- This part closes the lower end of a 1.9 m mast and carries it on a steel seat.
- Mast: a lipped channel, 176 wide and 125 deep outside, 2.28 thick, inside bend radius 2.6, with 30 mm lips at the rear.
- Datum: the middle of the front wall's outer face, at the lower end; x runs rearward.
- Seat: flat, with M8 nuts at (20, ±66), (105, ±66) and (105, ±22). The bolts go in from above.
- A chain rises through an opening in the seat, 72 by 37, centred at (49, −5.5). It must stay free.
- Two rubber buffers, 25 across with a 2 mm chamfer, land on the part at (57, ±35) with 500 N together.
- Load: 70 N sideways, 1.6 m up. The mast must stand firm.
- Indoors; 300 a year.

70 N at 1.6 m makes 112 N m. Across bolt rows 132 apart that is about 850 N, which is light for M8. Stiffness matters more: 0.1 mm of give at one row moves the mast's top by 1.4 mm. So I use a flat 9.5 mm plate, laser-cut from S235 and welded inside the channel.

The plate is 120 x 171. It lies against the front wall and leaves 0.2 at each side and 0.4 at the lips, so it drops in without fitting. Its corners have a radius of 5 and clear the mast's bends of 2.6.

The window repeats the seat's opening, with corners of 6. The buffers' flat ends just miss its edge, so they land on solid plate. Six 9 mm holes let the mast shift a little while it is lined up. With all bolts inside the channel, nothing stands out round the mast.

The part in OpenSCAD (millimetres):

```openscad
// Mast foot.

$fn = 96;

MAST_T = 2.28;
SLAB = 9.53;
CLEAR_8 = 9;  // clearance hole
MAST_DEEP = 125;
MAST_W = 176;
MAST_IN = MAST_W / 2 - MAST_T;
FOOT_BOLTS = [[20, -66], [20, 66], [105, -66], [105, -22], [105, 22], [105, 66]];  // from the middle of the mast's front
FOOT_WINDOW = [[49, -5.5], [72, 37]];  // middle and size of the lift sprocket's opening

eps = 0.01;

module rounded_rectangle(size, r) {
    offset(r = r)
        square([size[0] - 2 * r, size[1] - 2 * r], center = true);
}

module foot_window() {
    translate(FOOT_WINDOW[0])
        rounded_rectangle(FOOT_WINDOW[1], 6);
}

module foot() {
    deep = MAST_DEEP - 2 * MAST_T - 0.4;
    wide = 2 * MAST_IN - 0.4;

    difference() {
        linear_extrude(height = SLAB)
            difference() {
                translate([MAST_T + deep / 2, 0])
                    rounded_rectangle([deep, wide], 5);
                foot_window();
            }
        for (p = FOOT_BOLTS)
            translate([p[0], p[1], -eps])
                cylinder(h = SLAB + 2 * eps, d = CLEAR_8);
    }
}

foot();
```
